Please design the lid that presses two butted lengths of 0.125 mm glass fibre into a groove, and frees them when wedged up. Take the fibre's axis as datum, in mm.

The glass lies on the axis. The base's flat face is 0.04 above it, and there is 11.85 of length between a second lid and a flange. On one side the base offers an edge at 0.6 to rock on, with a rebate behind it down to 0.45 below the axis. On the other side a blade 0.8 thick slides in over a base floor 0.4 below the axis. Its tip, which tapers evenly to 0.25 thick over the last 0.3 so that it can enter under the shut lid, stops 1.1 from the axis, and it must leave the lid tilted 7 degrees.

A spring clamp wraps round from the rocking side, with an inner bend radius of 0.6, and presses with 17 N right above the fibre, at 1.45 up. The splice ends 1.85 out on the blade's side. It sits loaded for years at up to 85 C. Yearly need: 2,000,000.

Constant load at 85 C calls for a plastic that creeps little, so the lid is PPSU, made in a plain two-part mould and gated on its back, clear of the clamp.

Its flat face lies level with the base's, 0.04 mm above the axis. The glass stands 0.0225 mm proud of that, so the clamp's force goes into the fibre. Both ends of the face flare over 0.6 mm, so that no edge bites the glass and a new fibre finds its way in. The lid is 11.65 mm long, which leaves it free between its neighbours.

A lip 0.35 mm deep drops behind the base's edge and keeps the lid from sliding off as it rocks. At 7 degrees the face rises 0.07 mm over the fibre. On the blade's side the underside is cut back at the same 7 degrees, so it lies parallel to the blade when open. The clamp side has a 0.8 mm radius, to clear the clamp's bend.

The part in CadQuery (millimetres):

```python
"""Splice lid."""

from math import radians, tan
import cadquery as cq

PLAY = 0.1
FERRULE_L = 10.5
TIP_AHEAD = 7.3
REFERENCE_Z = 47.0
SPLICE_Z = 35.4
FERRULE_Z = REFERENCE_Z + TIP_AHEAD - FERRULE_L
SPLICE_L, SPLICE_HALF, SPLICE_R, SPLICE_X = 15.6, 1.45, 0.8, 1.85
FIBRE_HOLE = 0.4
FACE_Y = 0.04
LEAD_IN = 0.6
STUB_L, CLEAVE = 3.0, 10.0  # bare glass behind the ferrule, and on the cable's fibre
JOINT_Z = FERRULE_Z - STUB_L - SPLICE_Z
SPLIT_Z = JOINT_Z - CLEAVE + LEAD_IN  # where the coating's groove and lid end, and those for the glass begin
HEEL_X, LIP_H, TILT = -0.6, 0.35, 7  # open, the lids stand 0.07 higher at the fibre, too little to let it out of its groove
SLIT_W, SLIT_X, SLIT_LEAD = 0.8, 0.45, 0.1  # as wedged open

mouth = SPLICE_X - SLIT_LEAD
inner, outer = (SLIT_W / 2 - (x - HEEL_X) * tan(radians(TILT)) for x in (SLIT_X, mouth))  # the slit is parallel when open

z0 = SPLIT_Z + PLAY / 2
z1 = SPLICE_L / 2 - PLAY

# rounded for the clamp's bends, and slit for the wedges
part = (
    cq.Workplane("XY", origin=(0, 0, z0))
    .moveTo(-SPLICE_HALF, FACE_Y - LIP_H)
    .lineTo(HEEL_X - PLAY / 2, FACE_Y - LIP_H)
    .lineTo(HEEL_X - PLAY / 2, FACE_Y)
    .lineTo(SLIT_X, FACE_Y)
    .lineTo(SLIT_X, inner)
    .lineTo(mouth, outer)
    .lineTo(SPLICE_X, outer + SLIT_LEAD)
    .lineTo(SPLICE_X, SPLICE_HALF)
    .lineTo(-SPLICE_HALF + SPLICE_R, SPLICE_HALF)
    .tangentArcPoint((-SPLICE_HALF, SPLICE_HALF - SPLICE_R), relative=False)
    .close()
    .extrude(z1 - z0)
)

# flared at both ends
groove = (
    cq.Workplane("YZ")
    .polyline([
        (0, z0),
        (FIBRE_HOLE / 2, z0),
        (FACE_Y, z0 + LEAD_IN),
        (FACE_Y, z1 - LEAD_IN),
        (FIBRE_HOLE / 2, z1),
        (0, z1),
    ])
    .close()
    .extrude(FIBRE_HOLE / 2, both=True)
)

result = part.cut(groove)
```
